Please design the support behind the robot's nose. It holds the nose panel and the dark visor above it, and props the front of the roof, where people hit the stop button.

Datum: x forward from the wheelbase's middle, y from the centre line, z from the floor. Two frame flanges end at x 332, top at z 224; M6 screws come up through them at x 323, y ±90. On the centre line the outer skin is at about x 396 at z 200, 387 at z 300 and 374 at z 450. The nose panel's inner face is 3 mm under the skin up to about z 221, then leans in to its top edge at z 238, about 14 mm under the skin. The visor's is 13.5 mm under it, above that. The roof's inner face is at about z 438 where x is 353.

The button is 48 mm wide, centred at x 318. A palm presses it with 150 N; assume all of that comes here. Quantity: 100 a year.

The palm's 150 N decides the shape. It comes down at about x 355, 23 mm ahead of the frame's end, and must get back to two screws.

I print one piece in PA12 powder, since it has to follow a curved skin and 100 a year does not pay for a mould. Its body is a 5 mm web, 17 to 22 mm under the skin. It is 199 mm wide at the foot, narrows to a neck, then forks. The two prongs meet the roof between 26 and 50 mm from the middle, outside the button's edge, so an off-centre blow does not rock the roof.

Two arms, 18 mm wide and 8 high, lie on the flanges. Each takes 75 N × 23 mm on 192 mm³, or 9 MPa, and a sloping web below stiffens it further out. The holes for melted-in M6 inserts are 8 mm, since 7 mm would be 1 mm too tight for the usual ones. That leaves 5 mm of arm on each side.

Five pads reach forward, two to the nose panel and three to the visor, with 0.15 mm for glue.

The model, in build123d:

```python
"""Nose bracket. Bonded to nose and visor, and screwed to the tub; its fork carries the roof beside the stop button."""

import math
from functools import cache
from build123d import *

CUT = Mode.SUBTRACT
SIDES = (-1, 1)  # right, left
WALL = 3
SILL_Z, SILL_PLAN = 60, (384, 366, 200, 238, -354, 226, -366, 80, 30)
CREASE_PLAN = (400, 378, 224, 260, -382, 250, -396, 80, 32)
CREST_Z, CREST_PLAN = 540, (366, 340, 166, 207, -323, 203, -334, 45, 25)
CREASE_Z, CREASE_X, CREASE_RUN, CREASE_FALL = 240, -80, 310, 20  # the waist crease arches over its highest point
NOSE_DIP_X, NOSE_DIP_RUN = 300, 100
GLASS_DEPTH, BOND = 10.5, 0.15  # how deep the black glazing lies; the glue line
ROOF_Z = 518
ROOF_X = -72
ROOF_R = 1230
ROOF_CROSS_R = 930
TUB_X = 332
TUB_TOP = 224
FLANGE_Y = 90
SHELL_SCREW_X = 323


def crease_z(x):
    return CREASE_Z - CREASE_FALL * ((x - CREASE_X) / CREASE_RUN) ** 2 - 1.6 * CREASE_FALL * (max(x - NOSE_DIP_X, 0) / NOSE_DIP_RUN) ** 2


def both_sides(half):
    """A whole outline from its half, given as (u, v) with u across the robot."""
    return half + [(-u, v) for u, v in half[::-1] if u]


def turning(points):
    """+1 if the outline runs counter-clockwise."""
    return math.copysign(1, sum(a[0] * b[1] - a[1] * b[0] for a, b in zip(points, points[1:] + points[:1])))


def outline(points, plane=Plane.XY, radius=0, inside=0):
    """A face from its corners, with a radius on the outside corners and another on the inside ones."""
    bend = lambda a, b, c: turning(points) * (Vector(b) - Vector(a)).normalized().cross((Vector(c) - Vector(b)).normalized()).Z
    bends = [(b, bend(a, b, c)) for a, b, c in zip(points[-1:] + points, points, points[1:] + points[:1])]
    with BuildSketch() as sketch:
        Polygon(*points[::int(turning(points))], align=None)
        for size, way in ((radius, 1), (inside, -1)):
            corners = [v for v in sketch.vertices() if any(b * way > 0.02 and (Vector(p) - Vector(v)).length < 1e-5 for p, b in bends)]
            if size and corners:
                fillet(corners, size)
    return plane * sketch.sketch.face()


def prism(points, plane, start=-500, end=500, radius=0, inside=0):
    """An outline drawn out along its plane's normal. Plane.XZ takes (x, z) and runs toward the right side; Plane.YZ takes (y, z)."""
    return Solid.extrude(outline(points, plane.offset(start), radius, inside), plane.z_dir * (end - start))


def block(x0, x1, y0, y1, z0, z1):
    return Solid.make_box(abs(x1 - x0), abs(y1 - y0), abs(z1 - z0), Plane((min(x0, x1), min(y0, y1), min(z0, z1))))


def rod(start, way, d, length):
    return Solid.make_cylinder(d / 2, length, Plane(start, z_dir=way))


def plan_wire(plan, inset, height):
    """One ring of the skin: four long arcs and four corners, lifted to height(x)."""
    nose, fx, fy, waist, rx, ry, tail, front_r, rear_r = plan
    with BuildSketch() as sketch:
        with BuildLine():
            ThreePointArc((fx, -fy), (nose, 0), (fx, fy))
            ThreePointArc((fx, fy), (0, waist), (rx, ry))
            ThreePointArc((rx, ry), (tail, 0), (rx, -ry))
            ThreePointArc((rx, -ry), (0, -waist), (fx, -fy))
        make_face()
        fillet(sketch.vertices().group_by(Axis.X)[-1], front_r)
        fillet(sketch.vertices().group_by(Axis.X)[0], rear_r)
        if inset:
            offset(amount=-inset)
    edges = []
    for arc in sorted(sketch.edges(), key=lambda e: (math.atan2((e @ 0.5).Y, (e @ 0.5).X) + 0.1) % math.tau):
        spots = [arc @ (k / 8) for k in range(9)]
        if spots[0].cross(spots[-1]).Z < 0:
            spots.reverse()
        edges.append(Edge.make_spline([Vector(p.X, p.Y, height(p.X)) for p in spots], parameters=list(range(9))))
    return Wire(edges)


@cache
def skin(inset=0):
    """The body as one solid, leaning in above and below the waist crease."""
    rings = [(SILL_PLAN, lambda x: SILL_Z), (CREASE_PLAN, crease_z), (CREST_PLAN, lambda x: CREST_Z)]
    return Solid.make_loft([plan_wire(plan, inset, height) for plan, height in rings], ruled=True)


@cache
def roof_crown(inset):
    """The roof's double curve."""
    r, top = ROOF_CROSS_R - inset, ROOF_Z - inset
    edge = top - r + math.sqrt(r * r - 300 ** 2)
    with BuildPart() as crown:
        with BuildSketch(Plane.YZ.offset(ROOF_X)):
            with BuildLine():
                ThreePointArc((-300, edge), (0, top), (300, edge))
                Polyline((300, edge), (300, 200), (-300, 200), (-300, edge))
            make_face()
        revolve(axis=(pivot := Axis((ROOF_X, 0, ROOF_Z - ROOF_R), (0, 1, 0))), revolution_arc=60)
    return crown.part.rotate(pivot, -30)


def spot(x, y, z, way=(0, 0, 1)):
    """A place whose z axis points along way: out of a hole, or from a screw's tip to its head."""
    return Location(Plane((x, y, z), z_dir=way))


def cut_at(tool, places):
    add([place * tool for place in places], mode=CUT)


def drill(d, depth, places, over=0):
    cut_at(rod((0, 0, over), (0, 0, -1), d, depth + over), places)


def shell_screws(way, z):
    """Nose and tail are screwed on from below, through the tub's flanges."""
    return [spot(way * SHELL_SCREW_X, s * FLANGE_Y, z, (0, 0, -1)) for s in SIDES]


def layer(outer, inner):
    """What lies between two depths under the skin."""
    return skin(outer) - skin(inner)


def shell_arms(way, reach):
    """Two arms that lie on the tub's flanges."""
    return [skin(reach) & prism([(way * x, z) for x, z in ((SHELL_SCREW_X - 10, TUB_TOP), (TUB_X + 2, TUB_TOP), (410, 186), (410, TUB_TOP + 8), (SHELL_SCREW_X - 10, TUB_TOP + 8))],
                                Plane.XZ, s * FLANGE_Y - 9, s * FLANGE_Y + 9) for s in SIDES]


half = [(99.5, 188), (99.5, 234), (24, 234), (18, 340), (50, 396), (50, 460), (26, 460), (26, 400), (0, 372)]
with BuildPart() as bracket:
    add(layer(17, 22) & prism(both_sides(half), Plane.YZ, 300, 420) & roof_crown(WALL + 0.1))
    add(layer(WALL + BOND, 19) & (block(300, 420, -98, -38, 190, 212) + block(300, 420, 38, 98, 190, 212)))
    add(layer(GLASS_DEPTH + WALL + BOND, 19) & (block(300, 420, -16, 16, 262, 336) + block(300, 420, -48, -28, 402, 420) + block(300, 420, 28, 48, 402, 420)))
    add(shell_arms(1, 19))
    drill(8, 8, shell_screws(1, TUB_TOP))  # for melted-in M6 inserts

result = bracket.part
```
